- Carries one end bearing of a gearbox layshaft and lets the fitter set the play of its output mesh, by about ±0.1 mm of centre distance.
- Seat in the casting: bore Ø62, 14.5 deep from a flat face (z = 0). Two M5 threads on Ø74, 120° apart.
- The bore's centre lies 0.1 mm off the nominal shaft axis, square to the line between the gears.
- Bearing outer ring: Ø52 x 15, pushed in from the face side; its outer end may stand 3 mm proud of the face.
- Radial load: 9 kN rated, 18 kN peak.
- Oil bath. Two per robot, 3,000 a year: one at each end of the shaft, face to face. Both are turned so that they shift the shaft the same way and equally far.

Turning an eccentric ring moves the bearing sideways without shims. The bush is C45, turned from bar, with the bearing's seat ground 0.1 mm off centre.

The spigot is Ø61.98 and 14 mm long, so it turns by hand in its bore. A 2 mm lip at its end stops the bearing's ring, which finishes flush with the Ø86 x 3 flange. About 5 mm of wall remain round the ring.

The flange has 18 holes, 20° apart, so any step meets both screws. Near the middle, one step of both bushes shifts the shaft by 0.1 × sin 20° = 0.034 mm, or about 0.025 mm of tooth play.

An offset of 0.1 mm can't be seen, and the 18 holes are alike: set opposite ways, the two bushes would skew the shaft by 0.2 mm between its bearings. So the flange face has a dot, Ø2 x 0.5 deep, on the Ø74 circle at +y, the side to which the seat is offset. It lies midway between two holes, where no screw head covers it. Once fitted, the two bushes' dots must face each other.

Two small screws are enough: 18 kN acting 0.1 mm off centre tries to turn the bush with only 1.8 Nm.

The part in CadQuery (millimetres):

```python
"""Lay bush."""

import cadquery as cq

SLIDE = 0.02
CLEAR = 5.5
BEARING_D, BEARING_WIDTH = 52, 15
ECCENTRIC, BUSH_D, BUSH_FLANGE, BUSH_SINK, BUSH_PCD = 0.1, 62, 3, 14, 74
FLANGE_D, BORE_D = 86, 44
EDGE = 0.5

body_r, flange_r = (BUSH_D - SLIDE) / 2, FLANGE_D / 2
bore_r, seat_r = BORE_D / 2, (BEARING_D - 0.5) / 2
seat_floor = BUSH_FLANGE - BEARING_WIDTH

# Corners (radius, z), with each outer corner chamfered
bush = (
    cq.Workplane("XZ")
    .polyline([
        (body_r - EDGE, -BUSH_SINK),
        (body_r, -BUSH_SINK + EDGE),
        (body_r, 0),
        (flange_r - EDGE, 0),
        (flange_r, EDGE),
        (flange_r, BUSH_FLANGE - EDGE),
        (flange_r - EDGE, BUSH_FLANGE),
        (seat_r + EDGE, BUSH_FLANGE),
        (seat_r, BUSH_FLANGE - EDGE),
        (seat_r, seat_floor),
        (bore_r + EDGE, seat_floor),
        (bore_r, seat_floor - EDGE),
        (bore_r, -BUSH_SINK + EDGE),
        (bore_r + EDGE, -BUSH_SINK),
    ])
    .close()
    .revolve(360, (0, 0), (0, 1))
)

seat = (
    cq.Workplane("XY", origin=(0, ECCENTRIC, seat_floor))
    .circle(BEARING_D / 2)
    .extrude(BEARING_WIDTH)
)

holes = (
    cq.Workplane("XY")
    .polarArray(BUSH_PCD / 2, 0, 360, 18)
    .circle(CLEAR / 2)
    .extrude(BUSH_FLANGE)
)

# shows the side to which the seat is offset
dot = (
    cq.Workplane("XY", origin=(0, BUSH_PCD / 2, BUSH_FLANGE))
    .circle(1)
    .extrude(-0.5)
)

result = bush.cut(seat).cut(holes).cut(dot)
```
